- One of six sliding plates that lock the plug of a cam lock until the right key is in. This one answers to the widest step of the key.
- Datum: the plug's axis. "Up" is the way the plate is sprung.
- Plug: 12.0 mm in diameter here, with a cross slot 5.4 mm wide and 1.0 mm thick. At one side the slot reaches out to 4.6 mm; there, from 4.0 mm outward, a lug staked 3.4 mm above the axis stops the plate's rise.
- Spring: 1.5 mm across, 3.5 mm to that side, pushing up with 0.3 to 0.5 N.
- Bore: 12.2 mm, with grooves 5.9 mm wide and 1.1 mm deep above and below.
- Key: 2.2 mm thick. At this plate it reaches 3.4 mm either side of the axis, and nothing wider passes through. With it in, the plate must be flush; without it, stand 1.1 mm out.
- Locked load: 85 N sideways on the protruding end.
- 200,000 a year.

It must slide freely, shear nothing at 85 N and cost very little: a flat blank of 0.8 mm brass strip, which runs well against zinc and a brass key.

The plate is 5.2 mm wide, 0.2 mm less than its slot. Its ends follow a 5.9 mm radius, so with the key in it lies 0.1 mm inside the plug's skin. Locked, about 1 mm of its side edge bears on the groove's wall; 85 N on some 0.8 mm² is about 100 MPa.

The window is 2.8 × 7.0 mm, which lets the 6.8 mm wide key through. Its lower edge lies 3.4 mm below the axis, and the key presses there to draw the plate in. Webs of 1.2 mm remain at the sides.

A finger reaches 4.4 mm to one side, over the spring. Its upper edge lies 2.2 mm above the axis and meets the staked lug after 1.2 mm of rise, which leaves the plate 1.1 mm out. The outer corners are rounded by only 0.1 mm, because larger ones would let a nearly right key slip past.

The part in CadQuery (millimetres):

```python
"""Wafer A."""

import cadquery as cq

WAFER_T, WAFER_W, WAFER_R, WAFER_FILLET = 0.8, 5.2, 5.9, 0.2
WAFER_CORNER = 0.1  # with all play taken up, a wafer that is one cut off still catches by twice this
WINDOW_W = 2.8
WINDOW_H = 7
FINGER_X, FINGER_Y, FINGER_H = 4.4, 1, 1.2
CUTS = {"A": 3.4, "B": 2.7, "C": 2}  # half width of the key at each depth of cut


def make_wafer(cut, window=WINDOW_H):
    """The key bears on the window's lower edge; the spring pushes the finger up."""
    finger = (
        cq.Workplane("XY")
        .box(FINGER_X, FINGER_H, WAFER_T, centered=(False, False, True))
        .translate((0, FINGER_Y, 0))
    )
    opening = (
        cq.Workplane("XY")
        .box(WINDOW_W, window, WAFER_T)
        .edges("|Z")
        .fillet(WAFER_FILLET)
        .translate((0, window / 2 - cut, 0))
    )
    return (
        cq.Workplane("XY")
        .cylinder(WAFER_T, WAFER_R)
        .intersect(cq.Workplane("XY").box(WAFER_W, 3 * WAFER_R, WAFER_T))
        .union(finger)
        .edges("|Z")
        .filter(lambda e: 0 < e.Center().y < WAFER_R / 2)
        .fillet(WAFER_FILLET)
        .edges("|Z")
        .filter(lambda e: abs(e.Center().y) > WAFER_R / 2)
        .fillet(WAFER_CORNER)
        .cut(opening)
    )


result = make_wafer(CUTS["A"])
```
